- What it does: third point of support for a two-wheeled toy robot. It slides on tables and floors behind the wheels.
- Datum: x from the middle plane, y back from the axle, z up from the floor.
- Contact with the floor at y 32.
- Body above: underside at z 11, flat from the step back to y 33, then rounded up to the body's back with a 4.3 mm radius; wall 2 mm thick. Its two halves meet at x 0 and leave an opening x ±1.8, y 28.2 to 32.6.
- Room: body step at y 27 in front, body's back at y 37.3; inside the body, a battery case starts at z 14.3.
- Load: up to 100 N upward when a child leans on the robot's back edge; about 1 N in normal driving.
- It should slide easily and cross 2 mm edges, among dust and crumbs.
- 50,000 a year.

Sliding decides the material: acetal runs dry with low friction and wears slowly. The piece is injection moulded and parted down its middle.

The foot is 9 mm wide with a 4.4 mm radius, so a 2 mm edge meets it below its centre. The slope there is still steep, 57 degrees, and wants a test.

Its top bears directly on the body's underside at z 11 from y 29 to 33; behind that the body rounds away and the top stands free. The floor pushes at y 32, within the part that bears, so a lean does not load the neck. Pockets from both sides leave a 2 mm web and a 1.5 mm rim. The section is about 39 mm², so 100 N gives under 3 MPa.

A neck of 3.4 x 4.2 mm passes the opening with 0.1 mm to spare all round. Above the wall it widens to a root 9 mm wide and 1.1 mm thick, which fits under the battery case. The body's halves close round the neck, so no screw is needed.

The part in CadQuery (millimetres):

```python
"""Skid. Third point of support; its T-root is trapped in the seam"""

import math
import cadquery as cq

DRAFT, LOW_DRAFT = 1.0, 0.6  # outer walls; ribs, bosses and bores
WALL = 2.0


def polar(r, angle, centre=(0, 0)):
    return centre[0] + r * math.cos(math.radians(angle)), centre[1] + r * math.sin(math.radians(angle))


STEP_Z = 11
SKID_Y, SKID_R, SKID_X, SKID_NECK, SKID_NECK_X = 32, 4.4, 4.5, (28.3, 32.5), 1.7


def rect(u0, u1, v0, v1):
    return cq.Workplane("YZ").moveTo((u0 + u1) / 2, (v0 + v1) / 2).rect(u1 - u0, v1 - v0)


def belt(plane, *rounds):
    """The outline drawn tight round (u, v, radius) circles, listed counter-clockwise."""
    pairs = list(zip(rounds, rounds[1:] + rounds[:1]))
    normals = [math.degrees(math.atan2(b[1] - a[1], b[0] - a[0]) - math.acos((a[2] - b[2]) / math.dist(a[:2], b[:2]))) for a, b in pairs]
    outline = plane.moveTo(*polar(rounds[0][2], normals[-1], rounds[0]))
    for k, (a, b) in enumerate(pairs):
        sweep_angle = (normals[k] - normals[k - 1]) % 360
        outline = outline.threePointArc(polar(a[2], normals[k] - sweep_angle / 2, a), polar(a[2], normals[k], a))
        outline = outline.lineTo(*polar(b[2], normals[k], b))
    return outline.close()


def foot(inset, x):
    r = 1.8 - inset
    side = cq.Workplane("YZ", origin=(x, 0, 0))
    return belt(side, (SKID_Y, SKID_R, SKID_R - inset), (SKID_Y + 2.6, STEP_Z - 1.8, r), (SKID_Y - 3, STEP_Z - 1.8, r))


body = foot(0, 0).extrude(SKID_X, taper=DRAFT).mirror("YZ", union=True)
pocket = foot(1.5, -SKID_X).extrude(SKID_X - 1, taper=DRAFT)
root = (
    rect(SKID_NECK[0] - 0.8, SKID_NECK[1] + 0.3, STEP_Z + WALL + 0.15, STEP_Z + WALL + 1.25)
    .extrude(SKID_X, taper=LOW_DRAFT)
    .mirror("YZ", union=True)
)
neck = rect(*SKID_NECK, STEP_Z - 0.5, STEP_Z + WALL + 0.5).extrude(SKID_NECK_X, both=True)

skid = body.cut(pocket).cut(pocket.mirror("YZ")).union(neck).union(root)

result = skid
```
